- Closes one side of a handling cabinet in a clean room, and lifts off for service. The same piece must serve left and right.
- Datum: the door's outer face, the middle of its opening, and the floor.
- Opening: 882 mm wide, from 20 mm above the floor to a panel edge at 560 mm. The door needs 3 mm of lift.
- A frame tube lies 4.5 mm behind the face, up to 72.8 mm high.
- A hanging ledge, 660 mm long, joins its inside at 75.8 mm and carries it.
- Cam lock: 19 mm barrel with 16 mm flats, at 516 mm. Snap-in pull: 135.8 × 41.8 mm, at 434 mm.
- A safety sensor, 23.4 mm behind the face at 547 to 560 mm high and 362 mm from the middle, needs steel within 3.2 mm.
- Two stops stand 22.4 mm behind the face, at 550 to 560 mm high.
- It needs an M5 earth point.
- 24 a year.

The door is a large, light panel that must stay flat and also be a sensor's target. I cut it by laser from 1.52 mm DC01 and bend it, 878 mm wide and 536 mm high. That leaves 2 mm at each side and 4 mm above, enough for the 3 mm lift.

The top edge is folded in by 22 mm and down again by 14 mm. This return lies 1.4 mm from the sensor and 0.4 mm from the stops, and runs nearly the whole width, so the door works on either side. The return is bent first, and the lip last with a gooseneck punch.

The side flanges are 20 mm deep but start only 87.8 mm above the floor, because the frame tube leaves no room lower down. The lock hole has two flats, so the barrel cannot turn. One flange has the hole for the earth stud.

The model, in FreeCAD:

```python
"""Door."""

import math
import FreeCAD as App
import Part
from FreeCAD import Vector

X, Y, Z = Vector(1, 0, 0), Vector(0, 1, 0), Vector(0, 0, 1)


def outline(*points):
    """A closed outline through (a, b) or (a, b, corner radius)."""
    nodes = []
    for k, p in enumerate(points):
        here = Vector(p[0], p[1], 0)
        if len(p) < 3 or not p[2]:
            nodes.append([here])
            continue
        before, after = points[k - 1], points[(k + 1) % len(points)]
        back = (Vector(before[0], before[1], 0) - here).normalize()
        on = (Vector(after[0], after[1], 0) - here).normalize()
        half = math.acos(back.dot(on)) / 2
        reach, sag = p[2] / math.tan(half), p[2] / math.sin(half) - p[2]
        nodes.append([here + back * reach, here + (back + on).normalize() * sag, here + on * reach])
    edges = []
    for node, after in zip(nodes, nodes[1:] + nodes[:1]):
        if len(node) == 3:
            edges.append(Part.Arc(*node).toShape())
        if (node[-1] - after[0]).Length > 1e-6:
            edges.append(Part.LineSegment(node[-1], after[0]).toShape())
    return Part.Face(Part.Wire(edges))


def folded(points, t, r):
    """The section of a bent sheet: points follow one face, and the metal lies to their left."""
    path = [Vector(a, b, 0) for a, b in points]
    ways = [(b - a).normalize() for a, b in zip(path, path[1:])]
    near, far = [], []
    for k, p in enumerate(path):
        a, b = ways[max(k - 1, 0)], ways[min(k, len(ways) - 1)]
        q = p + Z.cross(a + b) * (t / (1 + a.dot(b)))
        turn = a.cross(b).z
        radii = (0, 0) if abs(turn) < 1e-9 else (r + t, r) if turn > 0 else (r, r + t)
        near.append((p.x, p.y, radii[0]))
        far.append((q.x, q.y, radii[1]))
    return outline(*near, *far[::-1])


DEPTH = 1085
SKIRT = 20
SHEET = 1.52
BEND = 1.6
SEAM = 2
FRONT_POST = 130
REAR_POST = DEPTH - 73
BAND_LOW = 560
TUBE = 50.8
FRAME_PLAY = 3  # what the welded frame may be off: so much lies between it and the skin, and peeled shims fill it
FRAME_LOW = SKIRT + 2
LOW_TOP = FRAME_LOW + TUBE
DOOR_EARTH = (-11, 200)
LOCK_AT = 516
DOOR_PULL_Z = 434
PULL_HOLE = (136, 42)
DOOR_HALF = (REAR_POST - FRONT_POST) / 2 - SEAM
DOOR_TOP = BAND_LOW - 4
DOOR_FLANGE = 20
DOOR_LIP = 19 + FRAME_PLAY
DOOR_RETURN = 14  # the lip is folded down again: this face meets the door stops, and is the door sensor's target
LOCK_D, LOCK_FLATS = 19, 16


def make_door():
    start = SHEET + BEND

    # skin with the folded top lip
    section = folded([(0, SKIRT), (0, DOOR_TOP), (-DOOR_LIP, DOOR_TOP), (-DOOR_LIP, DOOR_TOP - DOOR_RETURN)], SHEET, BEND)
    section.Placement = App.Placement(Vector(0, start - DOOR_HALF, 0), App.Rotation(X, 90))
    skin = section.extrude(Y * (2 * (DOOR_HALF - start)))

    # side flanges
    section = folded([(-DOOR_FLANGE, -DOOR_HALF), (0, -DOOR_HALF), (0, DOOR_HALF), (-DOOR_FLANGE, DOOR_HALF)], SHEET, BEND)
    low, high = LOW_TOP + 15, DOOR_TOP - start - 2
    section.translate(Z * low)
    sides = section.extrude(Z * (high - low))

    # flat foot below the flanges
    foot = Part.makeBox(SHEET, 2 * DOOR_HALF, LOW_TOP + 13 - SKIRT, Vector(-SHEET, -DOOR_HALF, SKIRT))
    door = skin.multiFuse([sides, foot]).removeSplitter()

    # door pull
    width, height = PULL_HOLE
    pull = Part.makeBox(SHEET, width, height, Vector(-SHEET, -width / 2, DOOR_PULL_Z - height / 2))
    pull = pull.makeFillet(2, [e for e in pull.Edges if abs(e.Length - SHEET) < 1e-6])

    # lock: a round hole with two flats
    r, a = (LOCK_D + 0.4) / 2, (LOCK_FLATS + 0.4) / 2
    b = math.sqrt(r**2 - a**2)
    p1, p2 = Vector(-SHEET, a, LOCK_AT - b), Vector(-SHEET, a, LOCK_AT + b)
    p3, p4 = Vector(-SHEET, -a, LOCK_AT + b), Vector(-SHEET, -a, LOCK_AT - b)
    lock = Part.Face(Part.Wire([
        Part.LineSegment(p1, p2).toShape(),
        Part.Arc(p2, Vector(-SHEET, 0, LOCK_AT + r), p3).toShape(),
        Part.LineSegment(p3, p4).toShape(),
        Part.Arc(p4, Vector(-SHEET, 0, LOCK_AT - r), p1).toShape(),
    ])).extrude(X * SHEET)

    earth = Part.makeCylinder(5 / 2, SHEET, Vector(DOOR_EARTH[0], DOOR_HALF - SHEET, DOOR_EARTH[1]), Y)
    return door.cut([pull, lock, earth]).removeSplitter()


result = make_door()
Part.show(result)
```
